This piece closes the underside of a drone's right front arm and carries the craft's landing point on that side. Origin on the arm's hinge axis at the underside; x outward, y along the arm, z up, in mm.

- The arm's open edge is at z 1.2. Its bar is 9.2 wide about x 2; its motor pod is 19.4 across at (5.2, 74.3), with a 17.3 bore.
- A hollow bulge with a 1 mm wall stands out of the pod's side, open to the bore and roofed above. It meets the leg's top at z 1.2, on an outline with corners at (12.6, 75.3), (17.4, 78.9), (14, 84.9) and (6.8, 80.9).
- A hinge sleeve 9.8 across passes down through the cover at the origin.
- The arm has bosses for 1.4 mm screws at (2, 18), (2, 53) and (8.4, 76.1), ending at z 2.2.
- A lamp shines down at (2.9, 39) through a 3.4 mm lens; its board, 4.6 x 12, rests at z 3.1.
- The floor is at z −36.6, less a 1 mm rubber pad. The landing point is near (12.9, 80.3) and takes 12 N upward.
- An antenna strip, 3.5 x 0.6 x 32, must stand upright near there.
- The motor above needs air.

100,000 a year, outdoors.

Cover and leg are one moulding, so no joint between them has to carry the landing. PC-ABS suits the knocks. The cover is 1.2 mm thick and follows the arm's outline.

The leg runs 36.8 mm down from the arm's edge. It is hollow with 1 mm walls, open at the top and narrowing to the foot, so the core draws upward and the antenna slides in from above. The foot's ring of wall is about 16 mm², so 12 N press it with under 1 MPa. The foot lies almost straight under the leg's root, which keeps bending small.

A low rim 17 mm across fits into the pod's bore and centres the cover. Three sunk screw seats meet the arm's bosses, one of them right beside the leg, where the load enters. Two ribs carry the lamp's board at z 3.1. Four slots under the motor let air through.

CAD program (CadQuery, mm):

```python
"""Leg cover right."""

import math
import cadquery as cq

WALL, STOUT_WALL = 1.0, 1.2
FLANK_DRAFT = 2
SMALL_FREE = 1.6
SMALL_SINK = 3.3
PAD = 1
FRONT_ARM = dict(hinge=(26.5, -25, 36.6), motor=(5.2, 74.3))
BAR_MID, BAR_HALF = 2, 4.6
BARREL_D = 13.8
POD_D = 19.4
COVER = 1.2
COVER_SCREWS = (18, 53)
LAMP_AT, LAMP_D, LAMP_BOARD, LAMP_Z = (2.9, 39), 3.4, (4.6, 12, 0.8), 3.1
LEG_TOP = [(7.4, 1.0, 1.3), (12.2, 4.6, 1.3), (8.8, 10.6, 1.3), (1.6, 6.6, 1.3)]  # about the motor
LEG_FOOT = [(7.5, 2.2, 1.3), (11.2, 5.0, 1.3), (8.4, 9.8, 1.3), (3.8, 7.0, 1.3)]
LEG_SCREW = (3.2, 1.8)
COVER_VENTS = [(-5.2, 0, 1.5, 7), (-2.4, -0.6, 1.5, 10), (0.4, -3.9, 1.5, 5), (3.2, -3.7, 1.5, 3.6)]
SLEEVE_D = 9.8


def slope(degrees):
    return math.tan(math.radians(degrees))


def outline(corners, z, inset=0):
    """A wire at z from corners (x, y, radius), counterclockwise and convex, moved inward by inset."""
    points = [cq.Vector(x, y, z) for x, y, _ in corners]
    arcs = []
    for k, (point, (_, _, r)) in enumerate(zip(points, corners)):
        come = (point - points[k - 1]).normalized()
        go = (points[(k + 1) % len(points)] - point).normalized()
        turn = come.getAngle(go)
        inward = cq.Vector(0, 0, 1).cross(come + go).normalized()
        tip = point + inward * (inset / math.cos(turn / 2))
        r -= inset
        run = r * math.tan(turn / 2)
        arcs.append((tip - come * run, tip + inward * (r / math.cos(turn / 2) - r), tip + go * run))
    edges = []
    for arc, following in zip(arcs, arcs[1:] + arcs[:1]):
        edges.append(cq.Edge.makeThreePointArc(*arc))
        edges.append(cq.Edge.makeLine(arc[2], following[0]))
    return cq.Wire.assembleEdges(edges)


def boss(places, d, start, end):
    """A round pad at each place."""
    return cq.Workplane("XY", origin=(0, 0, start)).pushPoints(places).circle(d / 2).extrude(end - start)


def dish(place, d):
    """A round plate as thick as the cover, d across at its inner side."""
    return cq.Solid.makeCone(d / 2 - COVER * slope(14), d / 2, COVER, cq.Vector(*place, 0), cq.Vector(0, 0, 1))


def row_at(rows, at):
    """The row at any place, on curves that pass through the rows and never overshoot them."""
    k = max(i for i in range(len(rows) - 1) if i == 0 or rows[i][0] <= at)
    step = rows[k + 1][0] - rows[k][0]
    t, row = (at - rows[k][0]) / step, [at]
    for c in range(1, len(rows[0])):
        rates = [(b[c] - a[c]) / (b[0] - a[0]) for a, b in zip(rows, rows[1:])]
        slopes = [rates[0], *(2 * p * q / (p + q) if p * q > 0 else 0 for p, q in zip(rates, rates[1:])), rates[-1]]
        row.append((1 + 2 * t) * (1 - t) ** 2 * rows[k][c] + t * t * (3 - 2 * t) * rows[k + 1][c] + step * t * (1 - t) * ((1 - t) * slopes[k] - t * slopes[k + 1]))
    return row


def stations(rows, step):
    places = [rows[0][0]]
    for a, b in zip(rows, rows[1:]):
        count = math.ceil((b[0] - a[0]) / step)
        places += [a[0] + (b[0] - a[0]) * (k + 1) / count for k in range(count)]
    return places


def arch(y, mid, half, base, top, crown, wide, high, full):
    """A section across y: drafted flanks from the base, shoulders, a crowned top."""
    way, lean = math.copysign(1, top - base), slope(FLANK_DRAFT)
    edge = top - way * crown
    knee = edge - way * high
    side = half - abs(knee - base) * lean
    flat = side - wide
    shoulder = [
        (side, knee),
        (side - full * high * lean, knee + way * full * high),
        (flat + full * wide, edge - way * full * wide * 2 * crown / flat),
        (flat, edge),
    ]
    right, left = ([cq.Vector(mid + s * x, y, z) for x, z in [(half, base), *shoulder]] for s in (1, -1))
    return cq.Wire.assembleEdges([
        cq.Edge.makeLine(right[0], right[1]),
        cq.Edge.makeBezier(right[1:]),
        cq.Edge.makeBezier([right[-1], cq.Vector(mid, y, top + way * crown), left[-1]]),
        cq.Edge.makeBezier(left[:0:-1]),
        cq.Edge.makeLine(left[1], left[0]),
        cq.Edge.makeLine(left[0], right[0]),
    ])


def bar_rows(arm):
    """The arm's bar: along, middle, half width. It flares into the pod."""
    long = arm["motor"][1]
    return [(0, BAR_MID, BAR_HALF), (14, BAR_MID, BAR_HALF), (long - 22, BAR_MID, BAR_HALF),
            (long - 11, BAR_MID + 0.6, BAR_HALF + 0.5), (long - 4, BAR_MID + 2, BAR_HALF + 2)]


def bar_sections(arm):
    rows = [row_at(bar_rows(arm), u) for u in stations(bar_rows(arm), 5)]
    return [arch(u, mid, half, COVER, 0.05, 0.02, 0.8, 0.7, 0.55) for u, mid, half in rows]


def leg_corners(corners):
    return [(FRONT_ARM["motor"][0] + x, FRONT_ARM["motor"][1] + y, r) for x, y, r in corners]


def leg(wall=0):
    foot = PAD - FRONT_ARM["hinge"][2]
    sections = [outline(leg_corners(LEG_TOP), COVER, wall), outline(leg_corners(LEG_FOOT), foot + wall, wall)]
    return cq.Solid.makeLoft(sections, True)


def make_leg_cover_right():
    motor = FRONT_ARM["motor"]
    leg_screw = (motor[0] + LEG_SCREW[0], motor[1] + LEG_SCREW[1])
    screws = [(BAR_MID, u) for u in COVER_SCREWS] + [leg_screw]

    cover = (
        cq.Workplane(obj=cq.Solid.makeLoft(bar_sections(FRONT_ARM)))
        .union(dish((0, 0), BARREL_D))
        .union(dish(motor, POD_D))
        .union(leg())
        .union(boss([motor], POD_D - 2 * WALL - 0.4, COVER, COVER + 0.9))  # locates the cover in the pod
        .cut(boss([motor], POD_D - 4 * WALL - 0.3, COVER, COVER + 1))
        .union(boss(screws, SMALL_SINK + 1.9, COVER - 0.5, COVER + WALL))
    )
    lamp_walls = (
        cq.Workplane("XY", origin=(*LAMP_AT, COVER - 0.5))
        .pushPoints([(0, 4.8), (0, -4.8)])
        .rect(LAMP_BOARD[0], STOUT_WALL)
        .extrude(LAMP_Z - COVER + 0.5)
    )
    leg_mouth = cq.Solid.extrudeLinear(outline(leg_corners(LEG_TOP), COVER, -0.2), [], cq.Vector(0, 0, 2))
    cover = (
        cover.union(lamp_walls)
        .cut(leg(WALL))
        .cut(leg_mouth)
        .union(boss([leg_screw], SMALL_SINK + 1.9, COVER - 0.5, COVER + WALL))
    )
    for v, u, wide, long in COVER_VENTS:
        vent = (
            cq.Workplane("XY", origin=(motor[0] + v, motor[1] + u, -1))
            .rect(wide, long)
            .extrude(COVER + 1.05)
            .edges("|Z")
            .fillet(0.7)
        )
        cover = cover.cut(vent)
    return (
        cover.cut(boss([(0, 0)], SLEEVE_D + 0.1, -1, 2))
        .cut(boss(screws, SMALL_SINK, -1, COVER + 0.05))
        .cut(boss(screws, SMALL_FREE, 0, 3))
        .cut(boss([LAMP_AT], LAMP_D + 0.1, -1, 2))
    )


result = make_leg_cover_right()
```
